A corrugated conduit with a robot's cables starts on the turntable's deck. This part holds its end fitting.

Datum: the turntable's axis at the deck's surface, y pointing to the conduit's side.
- Deck: flat, with two M6 threads, 10 mm deep, at x = ±22, y = 74 mm.
- Conduit fitting: thread M40 x 1.5, 14 mm long, with a hexagon of 48 mm. Its axis runs along y at x = 0, 90 mm above the deck, and its shoulder sits at y = 104 mm, facing outward. A lock nut, 46 mm across flats and 6 mm thick, goes behind.
- A cable clamp on the deck reaches out to y = 55 mm.
- Load: allow a pull of 100 N from the conduit in any direction.
- Indoors, 0 to 40 °C. Yearly need: 400.

One flat face on the deck and one facing the conduit make an angle, so this is a laser-cut blank of 4 mm S235 with a single bend.

The foot runs inward from the upright for 46 mm. It ends at y = 58 mm, 3 mm short of the cable clamp, and has two 6.6 mm holes for the M6 screws. The upright is 72 mm wide and ends in a half circle round a 40.5 mm hole for the fitting. With the 6 mm nut the joint uses 10 of the thread's 14 mm.

A pull of 100 N along the conduit, 90 mm up, bends the foot across its screw holes by 100 × 90 / ((72 - 13.2) × 4² / 6) = 57 MPa, a quarter of the steel's yield. No gusset is needed.

The part in FreeCAD (millimetres):

```python
"""Harness bracket. The origin lies on the deck under the upright's outer face, at y = 104 from the turntable's axis; z points up. DECK_Z and CONDUIT_Z are heights above the robot's foot."""

import math

import FreeCAD as App
import Part
from FreeCAD import Vector

CLEAR = {3: 3.4, 4: 4.5, 5: 5.5, 6: 6.6, 8: 9, 10: 11, 12: 13.5, 16: 18}
X, Y, Z = Vector(1, 0, 0), Vector(0, 1, 0), Vector(0, 0, 1)

DECK_Z = 298
CONDUIT_Z, BRACKET_Y, BRACKET_AT = 388, 104, [(-22, 74), (22, 74)]
BRACKET_T, BRACKET_W, BRACKET_FOOT, FITTING_HOLE = 4, 72, 46, 40.5


t, top = BRACKET_T, CONDUIT_Z - DECK_Z
x = BRACKET_W / 2


def bend(radius):
    """The middle of a bend's arc; both bends share their centre."""
    d = radius * math.sqrt(0.5)
    return Vector(-x, -2 * t + d, 2 * t - d)


# foot and upright, from their side profile
outer_foot, outer_upright = Vector(-x, -2 * t, 0), Vector(-x, 0, 2 * t)
inner_foot, inner_upright = Vector(-x, -2 * t, t), Vector(-x, -t, 2 * t)
side = Part.Wire([
    Part.makeLine(Vector(-x, -BRACKET_FOOT, 0), outer_foot),
    Part.Arc(outer_foot, bend(2 * t), outer_upright).toShape(),
    Part.makeLine(outer_upright, Vector(-x, 0, top)),
    Part.makeLine(Vector(-x, 0, top), Vector(-x, -t, top)),
    Part.makeLine(Vector(-x, -t, top), inner_upright),
    Part.Arc(inner_upright, bend(t), inner_foot).toShape(),
    Part.makeLine(inner_foot, Vector(-x, -BRACKET_FOOT, t)),
    Part.makeLine(Vector(-x, -BRACKET_FOOT, t), Vector(-x, -BRACKET_FOOT, 0)),
])
bracket = Part.Face(side).extrude(X * BRACKET_W)

# round head of the upright
left, right = Vector(-x, 0, top), Vector(x, 0, top)
head = Part.Wire([
    Part.Arc(right, Vector(0, 0, top + x), left).toShape(),
    Part.makeLine(left, right),
])
bracket = bracket.fuse(Part.Face(head).extrude(Y * -t)).removeSplitter()

# fitting hole and screw holes
holes = [Part.makeCylinder(FITTING_HOLE / 2, t, Vector(0, 0, top), Y * -1)]
for hole_x, hole_y in BRACKET_AT:
    holes.append(Part.makeCylinder(CLEAR[6] / 2, t, Vector(hole_x, hole_y - BRACKET_Y, 0), Z))
for hole in holes:
    bracket = bracket.cut(hole)

result = bracket
Part.show(result)
```
